This part holds an encoder's circuit board over the end of a turning shaft. The board's centre must lie within 0.1 mm of the shield's bore, because a sensor there reads a magnet on the shaft.

Datum: the rear shield's seat and the shaft axis; z rearward, angles from the x axis.

- Shield: a 48 mm bore, 1.5 deep, round the seat. M2.5 threads at radius 20.7, at 15°, 135° and 255°.
- Board: 46 mm across and 1.6 thick, underside at z = 12.6. It has 2.4 mm screw holes at radius 19, at 115°, 235° and 355°, and 1.5 mm locating holes at radius 16.1, at 55° and 205°.
- A hub 15 mm across turns on the axis, up to z = 10.5.
- An earth wire and its screw need the seat free outside radius 17.8, from 26° to 104°.

Expect 90 to 100 °C and hand force when a plug is pushed onto the board. 20,000 a year.

Height, centring and screw posts in one piece call for a moulding. PBT-GF30 keeps its size at 100 °C.

The base is a 2 mm ring, 47.9 mm across, centred by the shield's bore. A sector is cut out of it for the earth wire. From the base a round shroud, 30 mm inside and 2.2 mm thick at its foot, rises to the board. It clears the hub and makes the part stiff.

Three 5.4 mm posts take the board's tapping screws in pilot holes 6 mm deep. A web ties each post to the shroud, so plugging force does not bend it. The posts are cored from below as well, to avoid thick plastic.

Two 1.42 mm pegs on the shroud locate the board. With a plain rim, play would be 0.05 mm at the bore and 0.04 mm at the pegs. But the rim is missing over the 78° sector, and towards it the base could move 0.05 / cos 39° = 0.064 mm. That would make 0.104 mm in all and miss the 0.1 mm limit by 0.004 mm, with nothing left for tolerances. So the rim has three narrow crush ribs, 0.1 mm high, at 20°, 140° and 260°: the bore flattens them by 0.05 mm, which takes up the play there and leaves only the 0.04 mm at the pegs. Of the 0.1 mm, 0.06 mm is then left for tolerances.

The gate lies on a flat 0.5 mm deep in the rim, so its stub cannot touch the bore and push the part off centre.

The model, in CadQuery:

```python
"""Encoder carrier. Its base is centred in the rear shield; two pegs on its shroud centre the board."""

import math
import cadquery as cq

X_CARRIER = 71
X_SHAFT_END = 77
GATE_FLAT = 0.5  # sinks the gate's vestige on a moulded rim that goes into a close bore
PLATE_HOLE = 2.9
CARRIER_SCREW_R = 20.7
CARRIER_SCREW_ANGLE = 15
HUB_WEB = 2
ENCODER_MAGNET_T = 2.5
SENSOR_GAP = 1
SENSOR_H = 1.1
X_ENCODER_MAGNET = X_SHAFT_END + HUB_WEB
X_ENCODER_BOARD = X_ENCODER_MAGNET + ENCODER_MAGNET_T + SENSOR_GAP + SENSOR_H
CARRIER_OD, CARRIER_T, SHROUD_ID, SHROUD_T = 47.9, 2, 30, 2.2
CARRIER_OPENING = (26, 104)  # the angles between which its base leaves room for the earth tag and core
CRUSH_RIB_ANGLE, CRUSH_RIB_D, CRUSH_RIB_H, CRUSH_RIB_FROM = 20, 0.6, 0.1, 0.4  # three ribs on the rim take up its play in the bore; they start above its lead-in
CARRIER_POST_R, CARRIER_POST_D, CARRIER_POST_ANGLE, CARRIER_PILOT, CARRIER_PILOT_H = 19, 5.4, 115, 1.8, 6
BOARD_PEG_ANGLES = (55, 205)
BOARD_PEG_D = 1.42
BOARD_PEG_H = 1.4
MOULD_DRAFT = 1


def polar(r, angle):
    return r * math.cos(math.radians(angle)), r * math.sin(math.radians(angle))


def circle_of(r, count, start=0):
    return [polar(r, start + 360 * k / count) for k in range(count)]


def lean(height, angle):
    return height * math.tan(math.radians(angle))


CARRIER_PLACES = circle_of(CARRIER_SCREW_R, 3, CARRIER_SCREW_ANGLE)
CRUSH_RIB_PLACES = circle_of(CARRIER_OD / 2 + CRUSH_RIB_H - CRUSH_RIB_D / 2, 3, CRUSH_RIB_ANGLE)
POST_PLACES = circle_of(CARRIER_POST_R, 3, CARRIER_POST_ANGLE)
BOARD_PEG_PLACES = [polar((SHROUD_ID + SHROUD_T) / 2, angle) for angle in BOARD_PEG_ANGLES]


def discs(places, d, z):
    return cq.Workplane("XY", origin=(0, 0, z)).pushPoints(places).circle(d / 2)


CARRIER_H = X_ENCODER_BOARD - X_CARRIER
POST_CORE_D, POST_CORE_H = 3, CARRIER_H - CARRIER_PILOT_H - CARRIER_T

inner, slope = SHROUD_ID / 2, lean(CARRIER_H, MOULD_DRAFT)
foot = inner + SHROUD_T + 0.5

opening = (
    cq.Workplane("XY")
    .polyline([(0, 0), *[polar(CARRIER_OD, angle) for angle in CARRIER_OPENING]])
    .close()
    .extrude(CARRIER_T)
    .cut(cq.Workplane("XY").circle(foot).extrude(CARRIER_T))
)
ribs = (
    cq.Workplane("XY", origin=(0, 0, CARRIER_T))
    .polarArray(inner + SHROUD_T, CARRIER_POST_ANGLE, 360, 3)
    .rect(SHROUD_T, 4.4)
    .extrude(CARRIER_H - CARRIER_T, taper=MOULD_DRAFT)
)
flat = cq.Workplane("XY").box(2 * GATE_FLAT, CARRIER_OD, CARRIER_T, centered=(True, True, False)).translate((CARRIER_OD / 2, 0, 0))

carrier = (
    cq.Workplane("XZ")
    .polyline([(inner, 0), (CARRIER_OD / 2 - 0.3, 0), (CARRIER_OD / 2, 0.3), (CARRIER_OD / 2, CARRIER_T), (foot, CARRIER_T),
               (inner + SHROUD_T, CARRIER_T + 0.5), (inner + SHROUD_T - slope, CARRIER_H), (inner + slope, CARRIER_H)])
    .close()
    .revolve(360, (0, 0), (0, 1))
    .cut(opening)
    .union(discs(POST_PLACES, CARRIER_POST_D, CARRIER_T).extrude(CARRIER_H - CARRIER_T, taper=MOULD_DRAFT))
    .union(ribs)
    .union(discs(BOARD_PEG_PLACES, BOARD_PEG_D, CARRIER_H).extrude(BOARD_PEG_H))
    .faces(">Z")
    .edges()
    .chamfer(0.3)
    .cut(discs(POST_PLACES, CARRIER_PILOT + 0.05, CARRIER_H).extrude(-CARRIER_PILOT_H, taper=0.5))
    .cut(discs(POST_PLACES, POST_CORE_D, 0).extrude(POST_CORE_H, taper=MOULD_DRAFT))
    .cut(discs(CARRIER_PLACES, PLATE_HOLE, 0).extrude(CARRIER_T))
    .cut(flat)
    .union(discs(CRUSH_RIB_PLACES, CRUSH_RIB_D, CRUSH_RIB_FROM).extrude(CARRIER_T - CRUSH_RIB_FROM))
)

result = carrier
```
